Under a drone hangs a tether with a caught load, and its steel eye sits on a pin that is drawn out sideways to let go. This part holds the pin and the servo that draws it. Datum: the eye's middle, with y along the pin towards the servo, and z = 0 on the underside of the plate above.
- The plate has 4.5 mm holes at y = -17 and 30, and 7 mm access holes at y = 52 and 92.
- Pin: 5.95 mm thick, 35 mm long, 18 mm of travel. It runs in plain bushes, 8 mm outside and 6 mm long.
- Eye: 3 mm wire, about 14 mm across, free to swing.
- Servo: 36 × 60 × 22 mm, starting at y = 42. Its rod runs 13 mm below its mounting face, which has M3 threads at y = 52 and 92.
- Snatch load 600 N downwards; release at 245 N.
- The plate sags under load, and the pin mustn't bind.
- 40 a year.

If pin and servo were fixed to the plate separately, its sag would put them out of line. One 7075 piece carries both: a foot 6 mm thick runs on under the plate to y = 98, and the servo screws to it. Its rod then lies 19 mm down, level with the pin.

Two cheeks hold the pin, 10 mm apart for the eye. The far one is 6 mm thick with one bush. As the pin draws, it leaves that bush and hangs from one side only, so the near cheek is 18 mm thick with a bush at each end, and the pin stays straight to the last.

The part is sawn from bar, stepped and slotted. The seats for the bushes are reamed through both cheeks in one pass, so they line up. Below them 4 mm of metal remains; even the whole snatch on the thin cheek would shear 2 × 4 × 6 = 48 mm² with only 12.5 MPa. Both M4 threads lie in the foot, clear of the cheeks.

The model, in build123d:

```python
"""Clevis."""

from build123d import *

CLEVIS_X, CLEVIS_W, CLEVIS_H, CLEVIS_GAP, CLEVIS_CHEEKS, CLEVIS_FOOT = -28, 20, 27, 10, (6, 18), 6      # the long cheek holds the pin alone as it draws
CLEVIS_ENDS, CLEVIS_SCREWS = (-24, 98), (-17, 30)      # the foot runs on under the plate and carries the servo, in line however the plate sags
PIN_DROP = 19
BUSH_SEAT = 8
SERVO, SERVO_Y, SERVO_SCREW = (36, 60, 22), 42, 20
CLEAR = {2.5: 2.9, 3: 3.4, 4: 4.5, 5: 5.5}    # clearance holes
DOWN = (Align.CENTER, Align.CENTER, Align.MAX)
SIDES = (1, -1)
CLEVIS_POINTS = [(CLEVIS_X, y) for y in CLEVIS_SCREWS]
SERVO_POINTS = [(CLEVIS_X, SERVO_Y + SERVO[1] / 2 + s * SERVO_SCREW) for s in SIDES]
CHEEKS = (-CLEVIS_GAP / 2 - CLEVIS_CHEEKS[0], CLEVIS_GAP / 2 + CLEVIS_CHEEKS[1])      # their outer faces

with BuildPart() as clevis:
    for ends, height in ((CLEVIS_ENDS, CLEVIS_FOOT), (CHEEKS, CLEVIS_H)):
        with Locations((0, sum(ends) / 2)):
            Box(CLEVIS_W, ends[1] - ends[0], height, align=DOWN)
    with Locations((0, 0, -CLEVIS_FOOT)):
        Box(CLEVIS_W, CLEVIS_GAP, CLEVIS_H, align=DOWN, mode=Mode.SUBTRACT)
    with Locations((0, 0, -PIN_DROP)):
        Cylinder(BUSH_SEAT / 2, 2 * CHEEKS[1], rotation=(90, 0, 0), mode=Mode.SUBTRACT)
    for diameter, places in ((4, CLEVIS_POINTS), (CLEAR[3], SERVO_POINTS)):
        with Locations(*[(0, y) for _, y in places]):
            Cylinder(diameter / 2, CLEVIS_FOOT, align=DOWN, mode=Mode.SUBTRACT)

result = clevis.part
```
